Pupils push this arm onto a micro servo by hand and hook 0.8 mm wire links into it, at several radii and in four directions at right angles. The servo's spline has 21 teeth, is 4.8 mm over the tips and 0.25 deep, and reaches 2.8 mm down from its top. The fixed tower begins 2.9 mm below that top. The horn must stay on without a screw, yet accept a 2 mm one with a 3.8 mm head. Links pull with 3 N steadily at 12 mm or more from the axis, and the servo stalls at 0.15 N m. Make 20,000 a year.

A moulded nylon cross gives all four directions in one piece. Two arms reach 16 mm, with holes every 2 mm from 6 to 14. The other two reach 10 mm, with holes at 6 and 8 for finer motion.

The arms are 1.4 mm thick and taper from 5.4 to 4 mm. A stall puts 0.15 / 0.014 = 10.7 N on the outer hole. Where it leaves the hub, 10.5 mm from that hole, the arm is 5.05 mm wide and bends with 10.7 x 10.5 / 5.95 = 19 MPa, well below the 45 of moist nylon.

The 7 mm hub has a toothed socket 2.5 mm deep, so it ends 0.4 mm above the tower. The socket is 0.015 mm tight all round, to hold without a screw; I estimate 15 to 35 N to push it on, still to be tested. A 0.5 mm lead-in helps to find the teeth. The screw head sits in a 4.6 mm recess on 0.9 mm of floor. The top is flat, so the mould parts there.

The model, in CadQuery:

```python
"""Cross horn, as it sits on the servo. The origin is on the output axis, under the servo's case, 29.7 mm below the top of the spline."""

import math
import cadquery as cq

DRAFT = 0.5
SPLINE_D = 4.8
SPLINE_TEETH = 21
SPLINE_DEPTH = 0.25
SPLINE_TOP = 29.7
HORN_Z, HORN_TOP, HUB_D, ARM_T, ARM_TIP, ARM_ROOT, HORN_RECESS = 27.2, 31.6, 7, 1.4, 4, 5.4, (4.6, 1)
LONG_ARM, SHORT_ARM, ARM_HOLE, ARM_HOLE_STEP, HORN_GRIP = 16, 10, 1, 2, 0.015  # the horn pushes on with 15 to 35 N
HORN_SCREW_D = 2


def polar(r, degrees):
    return r * math.cos(math.radians(degrees)), r * math.sin(math.radians(degrees))


def spline_outline(grow=0.0):
    step, tip = 360 / SPLINE_TEETH, SPLINE_D / 2 + grow
    corners = ((tip - SPLINE_DEPTH, -0.4), (tip, -0.1), (tip, 0.1), (tip - SPLINE_DEPTH, 0.4))
    return [polar(r, (k + part) * step) for k in range(SPLINE_TEETH) for r, part in corners]


def horn_arm(reach, root):
    return (
        cq.Workplane("XY", origin=(0, 0, HORN_TOP))
        .moveTo(0, root / 2)
        .lineTo(ARM_TIP / 2 - reach, ARM_TIP / 2)
        .threePointArc((-reach, 0), (ARM_TIP / 2 - reach, -ARM_TIP / 2))
        .lineTo(0, -root / 2)
        .close()
        .pushPoints([(-x, 0) for x in range(reach - ARM_HOLE_STEP, HUB_D - 2, -ARM_HOLE_STEP)])
        .circle(ARM_HOLE / 2)
        .extrude(-ARM_T)
    )


arms = [(0, LONG_ARM, ARM_ROOT), (180, LONG_ARM, ARM_ROOT), (90, SHORT_ARM, ARM_ROOT), (270, SHORT_ARM, ARM_ROOT)]

part = cq.Workplane("XY", origin=(0, 0, HORN_TOP)).circle(HUB_D / 2).extrude(HORN_Z - HORN_TOP, taper=DRAFT)
for angle, reach, root in arms:
    part = part.union(horn_arm(reach, root).rotate((0, 0, 0), (0, 0, 1), angle))

spline = (
    cq.Workplane("XY", origin=(0, 0, HORN_Z))
    .polyline(spline_outline(-HORN_GRIP))
    .close()
    .extrude(SPLINE_TOP - HORN_Z)
)
lead_in = cq.Solid.makeCone(SPLINE_D / 2 + 0.1, SPLINE_D / 2 - 0.4, 0.5, pnt=cq.Vector(0, 0, HORN_Z))  # lead-in

result = (
    part.cut(spline)
    .cut(cq.Workplane(obj=lead_in))
    .faces(">Z")
    .workplane(origin=(0, 0, HORN_TOP))
    .cboreHole(HORN_SCREW_D + 0.2, HORN_RECESS[0], HORN_RECESS[1])
)
```
